Two of these plates, above and below, carry the jaws of an underwater gripper on the end of its drive. The datum is midway between the two jaw pivots, which are 51 mm apart. The pivot pins end in M4 studs that pass through the plate, with shoulders against its inner face. The drive's yoke has two M3 threads, 12 mm apart, 35 mm behind the datum. A cross pin that works the jaws has 6 mm necks; it slides on the centreline from 21 to 6 mm behind the datum, and the plates must keep it from turning about that line without ever stopping its travel. When the jaws grip at 100 m depth, each pivot loads each plate with about 400 N, mostly outward, and the pin's turning torque is up to 0.47 N m. Sea water; 600 a year.

The pivots try to spread, so the plate is first of all a tie between them. I use 6 mm 6061, laser-cut to outline, with the slot and holes milled in one set-up so that the slot lies true to the pivots. It is then tumbled and anodised.

The slot is 6.1 mm wide for the 6 mm neck. It runs 1.2 mm past each end of the pin's travel, so the pin never strikes its ends. The two plates share the turning torque: with their middles 48.5 mm apart, it is about 10 N on each slot.

The slot cuts into the tie, and the strip left in front of it is 10 mm wide. With some 370 N across it, slightly off its middle, that strip sees about 18 MPa.

The pivot holes are 4.1 mm, close on the M4 studs. The outline is widest round the pivots and narrows to the two yoke screws.

The part in FreeCAD (millimetres):

```python
"""Head plate."""

import math
import FreeCAD as App
import Part
from FreeCAD import Vector

CLEAR = {2: 2.4, 2.5: 2.9, 3: 3.4, 4: 4.5, 5: 5.5}
STROKE = 15
HEAD_T, HEAD_SCREW = 6, (6, -226)
PIVOT_X = 25.5
PIVOT_Y = -261
PIN_Y = -240
PIN_NECK = 6
OVERRUN = 1.2  # the slot goes so far past each end of the stroke
HEAD_EDGE = ((9, -220, 8), (31.5, -255, 10), (31.5, -268, 8), (25, -281, 8), (12, -281, 8), (5, -269.5, 7))
SIDES = (-1, 1)


def mirrored(corners):
    """The corners of a right half, and those of the left half after them."""
    return [*corners, *[(-c[0], *c[1:]) for c in reversed(corners)]]


def outline(*corners):
    """A face through corners (x, y, fillet radius)."""
    points = [Vector(x, y, 0) for x, y, _ in corners]
    arcs = []
    for i, (_, _, radius) in enumerate(corners):
        p = points[i]
        to_last = (points[i - 1] - p).normalize()
        to_next = (points[(i + 1) % len(points)] - p).normalize()
        half = to_last.getAngle(to_next) / 2
        setback = radius / math.tan(half)
        middle = (to_last + to_next).normalize() * (radius / math.sin(half) - radius)
        arcs.append((p + to_last * setback, p + middle, p + to_next * setback))
    edges = []
    for i, (start, middle, end) in enumerate(arcs):
        edges.append(Part.Arc(start, middle, end).toShape())
        edges.append(Part.LineSegment(end, arcs[(i + 1) % len(arcs)][0]).toShape())
    return Part.Face(Part.Wire(edges))


def upright_slot(y, length, width):
    """A slot along y, centred on (0, y), with its length between the arc centres."""
    r = width / 2
    low, high = y - length / 2, y + length / 2
    return Part.Face(Part.Wire([
        Part.LineSegment(Vector(r, low, 0), Vector(r, high, 0)).toShape(),
        Part.Arc(Vector(r, high, 0), Vector(0, high + r, 0), Vector(-r, high, 0)).toShape(),
        Part.LineSegment(Vector(-r, high, 0), Vector(-r, low, 0)).toShape(),
        Part.Arc(Vector(-r, low, 0), Vector(0, low - r, 0), Vector(r, low, 0)).toShape(),
    ]))


HEAD_HOLES = {CLEAR[3]: [(s * HEAD_SCREW[0], HEAD_SCREW[1] - PIVOT_Y) for s in SIDES], 4.1: [(s * PIVOT_X, 0) for s in SIDES]}


def make_head_plate():
    """The origin is midway between the pivots. The slot keeps the cross pin from turning; the pin never reaches its ends."""
    up = Vector(0, 0, HEAD_T)
    part = outline(*mirrored([(x, y - PIVOT_Y, r) for x, y, r in HEAD_EDGE])).extrude(up)
    slot = upright_slot(PIN_Y - PIVOT_Y - STROKE / 2, STROKE + 2 * OVERRUN, PIN_NECK + 0.1)
    part = part.cut(slot.extrude(up))
    for d, places in HEAD_HOLES.items():
        for x, y in places:
            part = part.cut(Part.makeCylinder(d / 2, HEAD_T, Vector(x, y, 0)))
    return part


result = make_head_plate()
Part.show(result)
```
